The cable chain of a gantry's cross axis ends behind the vertical axis and travels with it. Design the bracket that carries that chain end and two cable sockets.

The datum is the middle of the vertical profile's back face, at the level the chain end stands on: x across, y forward, z up. The profile is 40 mm wide, with slots for M4 nuts at x = ±10 running up its back. The chain end is 30 mm wide, centred on y = -72, with M4 holes at x = 2 and 13.5. The sockets stand on the same level with their mouths at y = -22, facing the profile: M3 screws at x = -2 and 16.5, 2 mm pegs at x = -12.5 and 7.5, all at y = -29. Their lugs are 2 mm thick.

Chain and cables pull down with about 3 N. It is a dry room; we need 400 yearly.

A shelf behind a vertical face needs one bend, so this is an L, laser cut and folded from 3 mm stainless 304.

The shelf is 87 mm long: 72 mm to the chain's middle and 15 mm for half its width. It is 40 mm wide, like the profile. With 3 N at 72 mm it sags only about 0.02 mm, so stiffness does not set the thickness. The sockets' M3 screws do: they go into threads in the sheet, and 3 mm gives six turns.

The leg turns down 23 mm, leaving the shelf's top free for plugs. Its two 4.5 mm holes are 16 mm below the shelf's top, clear of the 4 mm inside bend, and line up with both slots. Two screws side by side also stop the bracket from twisting. The chain's screws go through plain holes with nuts below. The free corners are rounded to 2 mm.

CAD program (build123d, mm):

```python
"""Z chain bracket. y = 0 lies on the Z profile's back, and the chain's end stands on z = 0."""

from build123d import *

CLEARANCE = {3: 3.4, 4: 4.5, 5: 5.5}
PROFILE_W = 40
PROFILE_H = 20
LONG = 380
SLOT_X = 10
AXIS_Z = 51
CARRIAGE_L = 65
CARRIAGE_H = 40
CARRIAGE_TOP = AXIS_Z + CARRIAGE_H / 2
UPRIGHT_T = 7
RIB_LOW = 4
UPRIGHT_DEPTH = UPRIGHT_T + RIB_LOW
ADAPTER_T = 14
ADAPTER_CHANNEL = 3
Y_POSE = 65
X_POSE = 155.5
BRIDGE_Y = Y_POSE + UPRIGHT_DEPTH
SADDLE_X = LONG / 2 - X_POSE - CARRIAGE_L / 2
ADAPTER_Y = BRIDGE_Y + CARRIAGE_TOP
Z_MODULE_Y = ADAPTER_Y + ADAPTER_T - ADAPTER_CHANNEL
END_HOLES = (11.5, 23)
SHEET_CORNER = 2
ARM_T, ARM_R = 3, 4  # the sheet's thickness and the radius inside its bend
X_CHAIN_Y = BRIDGE_Y + PROFILE_H / 2
X_CHAIN_MOVING = (SADDLE_X + 25, X_CHAIN_Y, 276)
POLE_PITCH = 3
SOCKET_L = 14
SOCKET_WALL = 1.2
SOCKET_LUG = 3.3
PEG_HOLE_D = 2.2
Z_SOCKETS = {4: (-12.5, -22), 3: (7.5, -22)}  # poles: the mouth's place on the Z chain bracket
Z_BRACKET_L, Z_BRACKET_LEG, Z_BRACKET_HOLE = 87, 23, 16
X_MOVING_HOLES = [(X_CHAIN_MOVING[0] - hole - SADDLE_X, X_CHAIN_Y - Z_MODULE_Y) for hole in END_HOLES]


def socket_width(poles):
    return poles * POLE_PITCH + 2 * SOCKET_WALL


def socket_screw(poles, mouth=(0, 0)):
    return (mouth[0] + socket_width(poles) / 2 + SOCKET_LUG, mouth[1] - SOCKET_L / 2)


def socket_peg(mouth=(0, 0)):
    return (mouth[0], mouth[1] - SOCKET_L / 2)


def bent_leg(leg, flat, t, radius):
    """Section of a sheet that lies under y = 0 from x = -flat and is bent down to end on x = 0."""
    with BuildSketch(mode=Mode.PRIVATE) as section:
        Polygon((0, 0), (-flat, 0), (-flat, -t), (-t, -t), (-t, -leg), (0, -leg), align=None)
        fillet(section.vertices().sort_by_distance((-t, -t))[0], radius)
        fillet(section.vertices().sort_by_distance((0, 0))[0], radius + t)
    return section.sketch


section = bent_leg(Z_BRACKET_LEG, Z_BRACKET_L, ARM_T, ARM_R)
with BuildPart() as part:
    with BuildSketch(Plane.YZ):
        add(section)
    extrude(amount=PROFILE_W / 2, both=True)
    fillet(part.edges().filter_by(Axis.Z).group_by(Axis.Y)[0] + part.edges().filter_by(Axis.Y).group_by(Axis.Z)[0], SHEET_CORNER)
    with Locations(*X_MOVING_HOLES):
        Hole(CLEARANCE[4] / 2)
    with Locations(*[socket_screw(*socket) for socket in Z_SOCKETS.items()]):
        Hole(1.5)
    with Locations(*map(socket_peg, Z_SOCKETS.values())):
        Hole(PEG_HOLE_D / 2)
    with Locations(Plane.XZ), Locations((-SLOT_X, -Z_BRACKET_HOLE), (SLOT_X, -Z_BRACKET_HOLE)):
        Hole(CLEARANCE[4] / 2)

result = part.part
```
